Two of these tie the long sides of an outdoor lounger's platform together, one beside the backrest's hinge and one at mid-seat, so 600 are made a year. Each spans 734 mm between side rails 58 mm wide and 50 mm high, finishes flush with their tops, and rests on two stretchers 245 mm either side of its middle, whose tops are level with the rails' undersides. A 1,000 N knee may land at mid-span; at the hinge, the axis runs 58.5 mm from the cross rail's centre line and 23 mm below its top, the backrest's round ends sweep a 23 mm radius about it, and the raised backrest must be stopped just past upright.

The piece has to fill the full 50 mm between the flush top and the stretchers, so it is a solid teak bar, 65 x 50 mm, planed and routed. A knee gives only 1,000 x 734 / 4 / 27,083 = 7 MPa, even without help from the stretchers; the depth is there for the contact below and for stiff corners.

The width is set at the hinge. Half of 65 mm leaves the face 26 mm from the axis, 3 mm clear of the backrest's round ends, yet close enough for the backrest's face to meet it just past upright.

Each end has a tenon 55 x 16 mm, about a third of the depth, and 35 mm long. It reaches well into the 58 mm rail and leaves over 20 mm of wood behind it. Its ends are rounded to suit a routed mortise, and the long edges are eased by 2 mm.

The part in CadQuery (millimetres):

```python
"""Cross rail."""

import cadquery as cq

EASE = 2
WIDTH = 850
RAIL_W, RAIL_H = 58, 50
INNER_W = WIDTH - 2 * RAIL_W
SEAT_SLAT_W = 65
TENON_W, TENON_T, TENON_LENGTH = 55, 16, 35


def planed(length, w, t):
    """A planed length along x, with eased edges."""
    return cq.Workplane("XY").box(length, w, t).edges("|X").fillet(EASE)


span = INNER_W
w = SEAT_SLAT_W
t = RAIL_H

tenons = (
    cq.Workplane("YZ")
    .slot2D(TENON_W, TENON_T)
    .extrude(span / 2 + TENON_LENGTH, both=True)
)

result = planed(span, w, t).union(tenons)
```
